- Upright in the side of a vehicle's welded frame, one left and one right.
- Heights count from the floor: it stands on the floor plate at 31 and carries the side rail, a 40 mm square tube, whose underside is at 292.
- Its outer face lies against the side skin, 343 from the middle line.
- A 40 mm square cross tube, top at 215, butts against its inner face and carries part of the electrical equipment, about 30 N a pillar.
- On the right, the skin beside it carries the hinges of a door, whose axis is 20.5 mm behind the pillar's middle.
- Both ends are welded shut all round, and the frame is then powder-coated and baked.
- Quantity: 400 a year.

The loads are small, so the neighbours' sizes decide. I use the same 40 × 40 × 3 mm square tube as the rail and the cross tube. Their faces then meet flush, and the welds run along full edges. On the right, the tube also gives the thin skin a stiff back beside the door's hinges.

It is sawn square to 261 mm, the distance from floor plate to rail, and needs no other shaping.

Welding closes both ends, and the trapped air would blow through the last bit of weld and swell again in the paint oven. One 6 mm vent lets it out. It sits at half height in the inner face, which puts its edge 10.5 mm below the cross tube, so that joint doesn't cover it.

The model, in CadQuery:

```python
"""Pillar, drawn lying down: x runs up it, from 0 at half height, and its inner face is on top, at z = 0."""

import cadquery as cq

SKIRT, DECK_Z = 25, 335  # lower edge and top of the vehicle's body above the floor
DECK_T = 3
FRAME_TOP = DECK_Z - DECK_T
TUBE, TUBE_WALL, TUBE_R = 40, 3, 4
PLATE = 6
FLOOR_TOP, RAIL_Z = SKIRT + PLATE, FRAME_TOP - TUBE
VENT = 6


def rounded_bar(length, width, radius):
    return cq.Workplane("XY").box(length, width, width).edges("|X").fillet(radius)


def box_tube(length):
    """Square tube along x, its top at z = 0."""
    outer = rounded_bar(length, TUBE, TUBE_R)
    inner = rounded_bar(length, TUBE - 2 * TUBE_WALL, TUBE_R - TUBE_WALL)
    return outer.cut(inner).translate((0, 0, -TUBE / 2))


rail = (
    box_tube(RAIL_Z - FLOOR_TOP)
    .faces(">Z")
    .workplane(origin=(0, 0, 0))
    .hole(VENT, TUBE_WALL)
)

result = rail
```
